At the back of a painting robot's cabinet, a painted sheet metal ledge slopes down at 24 degrees. Painters lay hand tools on it, so it needs a surface that grips them and spares the paint. The ledge is 650 mm wide. Measured down the slope from its corner with the upright wall, it is flat from 39 mm, its rounded outer corners begin at 205 mm, and screw heads sit at 270 mm. An upright pole, 44.45 mm in diameter, passes through 154 mm down the slope and 235 mm right of the middle. Solvent wipes and overspray reach the surface, and silicone is forbidden because it spoils paint. Make 20 a year.

A tool stays on a 24 degree slope only if friction exceeds tan 24 = 0.45, so the surface has to be rubber. EPDM sheet, 3 mm thick, grips, holds no silicone and can be replaced when paint has built up on it. It is cut flat and bonded down. Alcohol and acetone do it no harm, but white spirit and other hydrocarbon thinners swell it, so it is wiped with alcohol, and no soaked rag may lie on it.

The mat covers 62 to 200 mm of the slope. That keeps it off the bend at the wall, where it would lift, and just short of the ledge's rounded corners, so a plain rectangle fits. At 642 mm wide it leaves 4 mm of ledge visible at each side, and its corners have a 10 mm radius so that they do not peel.

The pole crosses the slope at an angle, so its opening is a slot: 45.5 mm across the ledge and 51.7 mm down it. This leaves about half a millimetre at each side of the pole.

CAD program (CadQuery, mm):

```python
"""Step mat, drawn in its place on the robot: the origin is on the floor under the cabinet's middle, x points forward, y left and z up.

The step is the sloping ledge, whose corner with the wall is at x = BACK_X, z = STEP_Z; the mast is the pole.
"""

from math import cos, radians, sin, tan
import cadquery as cq

BACK_X = -240
STEP_Z = 677
STEP_ANGLE = 24
MAST_AT = (-381, -235)
MAST_D = 44.45
MAT_FROM, MAT_TO, MAT_Y, MAT_T = 62, 200, 321, 3  # along the step

STEP = cq.Plane(
    origin=(BACK_X, 0, STEP_Z),
    xDir=(-cos(radians(STEP_ANGLE)), 0, -sin(radians(STEP_ANGLE))),
    normal=(-sin(radians(STEP_ANGLE)), 0, cos(radians(STEP_ANGLE))),
)  # x runs down the step


def mast_hole(offset, play, depth):
    """The mast's way through a layer of the step."""
    along = (BACK_X - MAST_AT[0]) / cos(radians(STEP_ANGLE)) - offset * tan(radians(STEP_ANGLE))
    return (
        cq.Workplane(STEP)
        .workplane(offset=offset)
        .pushPoints([(along, -MAST_AT[1])])
        .slot2D(MAST_D / cos(radians(STEP_ANGLE)) + 2 * play + 2, MAST_D + 2 * play)
        .extrude(depth, both=True)
    )


mat = (
    cq.Workplane(STEP)
    .pushPoints([((MAT_FROM + MAT_TO) / 2, 0)])
    .rect(MAT_TO - MAT_FROM, 2 * MAT_Y)
    .extrude(MAT_T)
    .edges(cq.selectors.ParallelDirSelector(STEP.zDir))
    .fillet(10)
    .cut(mast_hole(MAT_T / 2, 0.5, MAT_T))
)

result = mat
```
